This pin locks a cart's folding leg, open or folded, and is turned by a moulded hand grip on its outer end. The grip can take up to 28 mm of it.

Distances are from the outer face of the cart's wall, going in:
- 0 to 1 mm: wall, with a 16 mm hole;
- 1 to 4 mm: fixed plate, with a 10.5 mm hole countersunk at 90 degrees to 14 mm at its outer face;
- 4.4 to 42.4 mm: a socket in the leg, tapped M10 right through.

The grip must stay 1 mm off the wall. Locked open, the leg may have no play: the plate and socket push sideways against each other with up to 4.0 kN. For the folded leg, the pin is screwed into the same socket from its inner end, and must reach a second 10.5 mm hole in the plate, where the wall is closed.

Outdoor use; 20,000 a year.

No play under a side load means a cone, not a fit. The 15 mm collar passes the wall's hole, and its 45 degree flank seats in the plate's countersink when the M10 thread pulls. The thread is 14 mm long and all of it lies in the socket, so it also holds against the cone's outward thrust. But the 9 mm neck stands 0.6 mm inside the socket too, where the tapped bore is only about 8.5 mm. In a plain mouth the neck would jam and the cone couldn't seat, so the socket's designer is asked to countersink the outer mouth at 90 degrees to 11 mm. That leaves 9.8 mm where the neck ends.

Between cone and thread the neck is 9 mm thick. It takes 4.0 kN as 63 MPa of shear. The 45 degree flank turns the same push into up to 4.0 kN of outward thrust, which is 63 MPa of tension and acts some 6 mm off the axis. With the 3 mm from cone to thread, that makes a lever of about 9 mm and up to 500 MPa of bending. The thread is weaker still: its root is only 8.2 mm thick, and the socket's countersink lets it take hold some 0.5 mm further in. There the lever is about 9.5 mm and the bending up to 700 MPa, or 790 MPa combined with 76 MPa each of tension and shear. C10C would yield, and so would class 8.8, at 640 MPa; steel of class 10.9, which yields at 900 MPa, bears it by a narrow margin, to be proved by test.

Beyond the thread an 8 mm nose clears the socket's thread. From the inner end, thread and nose reach 40 mm, and the neck can't follow them into the thread. After the 38 mm socket and the 0.4 mm gap, 1.6 mm is left for the plate's second hole. That is why the nose is 26 mm long: with 24.5 mm only 0.1 mm would enter the plate, less than the nose's own chamfer, and the folded leg wouldn't be locked. The 1.6 mm is still a shallow hold, and is to be tested.

The stepped shape suits cold heading from 23MnB4 wire: the nose is extruded, the collar upset and the thread rolled, and the pin is then hardened and tempered to class 10.9. The 9 mm shank is drawn plain; it needs a knurl to hold the grip. A thin zinc flake coating keeps the thread free; electroplating could make steel of this strength brittle.

CAD program (CadQuery, mm):

```python
"""Lock pin. M10. Origin on the axis at the grip's foot, 1 mm outside the wall's outer face; z points out of the wall."""

import cadquery as cq

SHEET = 1
KNOB_LENGTH = 31
KNOB_CAP = 3
KNOB_GAP = 1
LOCK_SEAT = 14
PIN_D, PIN_SHANK, PIN_COLLAR, PIN_NOSE, PIN_RUNOUT, PIN_THREAD, PIN_OUT = 10, 9, 15, 8, 1.5, 14, 46  # from the socket's inner end, the nose reaches 1.6 into the plate
COLLAR_HEIGHT = KNOB_GAP + SHEET - (PIN_COLLAR - LOCK_SEAT) / 2
PIN_NECK = COLLAR_HEIGHT + (PIN_COLLAR - PIN_SHANK) / 2

top, shank, thread, nose, start = KNOB_LENGTH - KNOB_CAP, PIN_SHANK / 2, PIN_D / 2, PIN_NOSE / 2, -PIN_NECK - PIN_RUNOUT
pin = (
    cq.Workplane("XZ")
    .polyline([
        (0, -PIN_OUT), (nose, -PIN_OUT), (nose, start - PIN_THREAD), (thread, start - PIN_THREAD), (thread, start), (shank, start), (shank, -PIN_NECK),
        (PIN_COLLAR / 2, -COLLAR_HEIGHT), (PIN_COLLAR / 2, 0), (shank, 0), (shank, top), (0, top),
    ])
    .close()
    .revolve(360, (0, 0, 0), (0, 1, 0))
    .faces("<Z").edges().chamfer(0.5)
)

result = pin
```
